Gas from a glovebox arrives here from the left and either goes down into a solvent trap or straight on to a bypass valve, at about 88 m³/h and close to room pressure. From the axis of the downward branch, a short saddle-ended tube of 40 outside and 36 bore, the weld ends of two flanges of the same size stand 33 to the left and 33 to the right on one level line. The bypass valve, 0.86 kg, hangs on the right-hand flange with its middle 87 from the branch; no passage in this part may be narrower than 35, solvent vapour passes through, and 60 are needed a year.

Three ways must meet without throttling the flow. A straight piece of tube 40 x 2, 66 long, fits between the flanges and continues their bore of 36. At 88 m³/h the gas moves at about 24 m/s.

The branch opens through a hole of 35.5 in the lower wall. That keeps the required 35, and gives 97 % of the tube's own area. Outside the branch some 13 of tube remain to each end, so its weld stays apart from those of the flanges.

The hole takes away almost the lower half of the tube at that place. The half that is left has a section modulus of about 340 mm³. The bypass valve loads it with 8.4 N x 87 = 0.73 N m, or 2 MPa.

Tube is sawn and drilled, with no bends. 304 welds to the flanges and is passivated against the solvent vapour.

The model, in FreeCAD:

```python
"""Trap tee. The origin is the middle of the tube's left end; the branch's axis lies 33.05 to the right of it."""

import FreeCAD as App
import Part
from FreeCAD import Vector

RIGHT = Vector(1, 0, 0)
DOWN = Vector(0, 0, -1)
KF_WEB = 3.9
KF_SHORT = 20
KF_END = KF_SHORT + KF_WEB / 2  # from a joint's middle to the tube
BRANCH_HOLE = 35.5  # a little under the tube's bore, and over the 35 required
TEE_RUN = 55  # from a tee's middle to the joints of its run

d, bore = 40, 36
start = Vector(0, 0, 0)
middle = Vector(TEE_RUN - KF_END, 0, 0)
length = 2 * middle.x

tube = Part.makeCylinder(d / 2, length, start, RIGHT)
tube = tube.cut(Part.makeCylinder(bore / 2, length, start, RIGHT))
result = tube.cut(Part.makeCylinder(BRANCH_HOLE / 2, d, middle, DOWN))
Part.show(result)
```
